The removable lid of a round, oil-filled transformer tank has to seal it outdoors against 69 kPa and carry both line bushings. Taking the tank's axis and upper edge as datum, it lands on that edge, 653.2 to 660 mm across, and squeezes a 660 x 679 mm gasket outside it from 9.5 to 7.6 mm; a clamping band with flanks sloping 20° and 690.7 mm inside diameter grips its border. The bushings stand 130.4 mm to either side, leaning 3.4° outward, on seats 46.6 mm up; each passes a 53.5 mm sleeve, seals with a gasket 85 mm across, and is drawn down with 8 kN by four screws that push from below on a 76 mm circle, for 400 units a year.

Gas pressure decides the shape. A flat 3.42 mm disc, clamped at its edge, would see 0.75 x 0.069 x 318² / 3.42² = 447 MPa, beyond the 355 MPa yield of S355. Domed to a radius of 2,200 mm, the same sheet sees 0.069 x 2,200 / (2 x 3.42) = 22 MPa in its crown.

I press it from one laser-cut disc, so that dome, flange and skirt have no seam to leak. The flat flange rests on the tank's edge, which ends the gasket's squeeze. Outside it a 45° skirt turns down, shuts the gasket in and gives the band a rounded shoulder. The rim, 688 mm across, clears the band by 0.8 mm.

Gaskets and porcelain need flat ground, so two seats 100 mm across are pressed into the dome, square to the leaning bushings. They cover the gasket and the screws' circle. Each is pierced 54 mm, half a millimetre over the sleeve.

CAD program (OpenSCAD, mm):

```openscad
// Cover.

$fn = 180;
eps = 0.01;

SIDES = [-1, 1];

SQUEEZE = 0.2;  // share of a flat gasket's thickness
TANK_R = 330;
RIM_Z = 1199;
RIM_D = 12.7;
RIM_GASKET = [2 * TANK_R, 679, 9.5];  // bore, outside, thickness; hugs the wall's top, and is shut in by rim, flange and skirt
COVER_Z = RIM_Z + RIM_D / 2 + RIM_GASKET[2] * (1 - SQUEEZE);  // underside of the flange
COVER_T = 3.42;
COVER_R = 344;
SHOULDER_AT = 318;
KNUCKLE_R = 18;
FLANGE_BEND = 8;
SKIRT_AT = 339;
SKIRT_SLOPE = 45;
CROWN_Z = 1264;
DOME_R = 2200;
HV_LEAN = 3.4;
HV_HOLE = 54;
HV_FLAT_D = 100;  // a seat, coined flat in the dome
HV_FLAT_SUNK = pow(HV_FLAT_D / 2, 2) / (2 * DOME_R);
HV_STOP = [55, 70, 4];
HV_SEAT = HV_STOP[2] - HV_FLAT_SUNK;  // flange over the dome
JACK_TIP = HV_STOP[2] + COVER_T;

DOME_STEPS = 24;

// Points of an arc, both ends included.
function arc(centre, r, from, to, steps) =
    [for (i = [0:steps]) let (a = from + (to - from) * i / steps)
        centre + r * [cos(a), sin(a)]];

// A frame on the cover's outside, z along its normal.
module on_dome(lean) {
    translate([0, 0, CROWN_Z - DOME_R])
        rotate([0, lean, 0])
            translate([0, 0, DOME_R])
                children();
}

module up(distance) {
    translate([0, 0, distance]) children();
}

module at_hv() {
    for (side = SIDES)
        up(-COVER_Z) on_dome(side * HV_LEAN) up(HV_SEAT) children();
}

// All that lies under the cover's inside (skin 0) or its outside (skin COVER_T), out to that radius.
module cover_form(skin, rim = COVER_R, foot = -20) {
    dome = DOME_R - COVER_T + skin;
    centre = CROWN_Z - COVER_Z - DOME_R;
    shoulder = SHOULDER_AT + skin;
    skirt = SKIRT_AT + skin * tan(SKIRT_SLOPE / 2);

    knuckle = KNUCKLE_R + skin;
    inner_bend = FLANGE_BEND - skin;
    outer_bend = FLANGE_BEND + skin;
    // the knuckle touches the dome at this angle
    touch = acos((shoulder - knuckle) / (dome - knuckle));

    difference() {
        rotate_extrude()
            polygon(concat(
                [for (i = [0:DOME_STEPS - 1]) let (a = 90 + (touch - 90) * i / DOME_STEPS)
                    [dome * cos(a), centre + dome * sin(a)]],
                arc([shoulder - knuckle, centre + (dome - knuckle) * sin(touch)], knuckle, touch, 0, 14),
                arc([shoulder + inner_bend, skin + inner_bend], inner_bend, 180, 270, 10),
                arc([skirt - outer_bend * tan(SKIRT_SLOPE / 2), skin - outer_bend], outer_bend, 90, 90 - SKIRT_SLOPE, 6),
                [[rim, skin - (rim - skirt) * tan(SKIRT_SLOPE)], [rim, foot], [0, foot]]
            ));
        // the bushings' flat seats
        at_hv() up(skin - JACK_TIP) cylinder(r = HV_FLAT_D, h = COVER_T);
    }
}

difference() {
    cover_form(COVER_T);
    cover_form(0, COVER_R + eps, -20 - eps);
    at_hv() cylinder(d = HV_HOLE, h = 30, center = true);
}
```
